On a servo's second gear axis, a small pinion has to carry a bell-shaped wheel and drive the next one. Zero height is 0.1 above the fixed post that it can rest on; sizes in mm.

- It spins on a fixed 1.19 hardened pin, between that post at -0.1 and a brass thrust face at 5.1. Total end float about 0.2.
- The bell has a 3.00 bore from 0.1 to 2.1, in aluminium. Torque through this joint: 57 mN m, both ways.
- The driven wheel runs at 6.45 centres: 32 teeth, module 0.3, 20°, shift +0.09, between 2.45 and 4.95. Reduction 3.1 to 3.3.
- About 1,300 rpm at most, greased.
- 50,000 pieces a year; low mass.

The end float sets the length at 5.0. Ten teeth give 32/10 = 3.2, with a shift of +0.45 that avoids undercut and helps fill the centres, which are 0.15 wider than the unshifted pair's 6.3.

The bell's joint carries 57 mN m at 1.5 radius, or 38 N. The teeth therefore continue through it, turned down from 3.76 to a finished 3.03 over the first 2.1. They press into the 3.00 bore and bite, and the shoulder above them stops the bell.

The remaining 2.9 of full teeth covers the driven wheel's whole face. The root is 2.52 across, which leaves 0.65 of metal round the bore.

The finished bore is 1.21, since the press can close it by 0.01 and the pinion must still turn freely on the pin. The piece is turned from 7075 rod and hobbed in one pass, then hard anodised for wear. A coat 0.025 thick raises each surface by about half of that. The bore is therefore reamed to 1.235 and the press seat turned to 3.005, to end at 1.21 and 3.03; a bore reamed to 1.21 would end at 1.185 and not go over the pin.

The part in CadQuery (millimetres):

```python
"""Second pinion."""

import cadquery as cq
from math import acos, atan, cos, hypot, pi, radians, sin, tan

MODULE, TEETH, SHIFT, BACKLASH, TIP_D = 0.3, 10, 0.45, 0.03, 3.76  # backlash as hobbed; anodising takes 0.025 of it
PRESSURE_ANGLE, DEDENDUM, HOB_TIP_R = 20, 1.25, 0.38  # ISO 53 rack, in modules
END_PLAY, GEAR_CHAMFER = 0.1, 0.15  # the pinion floats by twice END_PLAY
STUB_PRESS = 0.03
BORE_CHAMFER = 0.1
PINION_BORE = 1.21  # after anodising; pressing the bell on closes it by up to 0.01
BELL_TOP = 22
PINION_2_H = 5
STUB_2_D = 3
POST_TOP = 19.8

pitch_r = MODULE * TEETH / 2
tip_r = TIP_D / 2
root_r = pitch_r + MODULE * (SHIFT - DEDENDUM)


def polar(r, angle):
    return r * cos(angle), r * sin(angle)


def tooth_flank():
    """(radius, half angle) up one side of a tooth: the fillet that the hob's round tip leaves, then the involute."""
    alpha, corner = radians(PRESSURE_ANGLE), HOB_TIP_R * MODULE
    thickness = MODULE * (pi / 2 + 2 * SHIFT * tan(alpha)) - BACKLASH
    corner_depth = pitch_r - root_r - corner
    corner_aside = thickness / 2 + corner_depth * tan(alpha) + corner / cos(alpha)
    flank = []
    for slope in (pi / 2 - (pi / 2 - alpha) * share for share in (0, 0.35, 0.6, 0.8, 1)):
        depth = corner_depth + corner * sin(slope)
        ahead = depth / tan(slope)
        flank.append((hypot(ahead, pitch_r - depth), (corner_aside - corner * cos(slope) + ahead) / pitch_r - atan(ahead / (pitch_r - depth))))
    foot_r = flank[-1][0]
    for r in (foot_r + (tip_r - foot_r) * k / 5 for k in range(1, 6)):
        at_r = acos(pitch_r * cos(alpha) / r)
        flank.append((r, thickness / (2 * pitch_r) + (tan(alpha) - alpha) - (tan(at_r) - at_r)))
    return flank


def tooth_outline():
    """Hobbed teeth, the first on +X."""
    flank, step = tooth_flank(), 2 * pi / TEETH
    outline = cq.Workplane("XY").moveTo(*polar(flank[0][0], -flank[0][1]))
    for a in (tooth * step for tooth in range(TEETH)):
        rising = [polar(r, a - half) for r, half in flank]
        falling = [polar(r, a + half) for r, half in reversed(flank)]
        outline = (
            outline
            .spline(rising[1:], includeCurrent=True)
            .threePointArc(polar(tip_r, a), falling[0])
            .spline(falling[1:], includeCurrent=True)
            .threePointArc(polar(root_r, a + step / 2), polar(root_r, a + step - flank[0][1]))
        )
    return outline.close()


PINION_2_Z = POST_TOP + END_PLAY
length = PINION_2_H
stub_l = BELL_TOP - PINION_2_Z

stub_r, bore_r, c = (STUB_2_D + STUB_PRESS) / 2, PINION_BORE / 2, BORE_CHAMFER
blank = [(bore_r, c), (bore_r + c, 0), (stub_r - GEAR_CHAMFER, 0), (stub_r, GEAR_CHAMFER), (stub_r, stub_l),
         (2 * stub_r, stub_l), (2 * stub_r, length), (bore_r + c, length), (bore_r, length - c)]
turned = cq.Workplane("XZ").polyline(blank).close().revolve(360, (0, 0, 0), (0, 1, 0))

result = tooth_outline().extrude(length).intersect(turned)
```
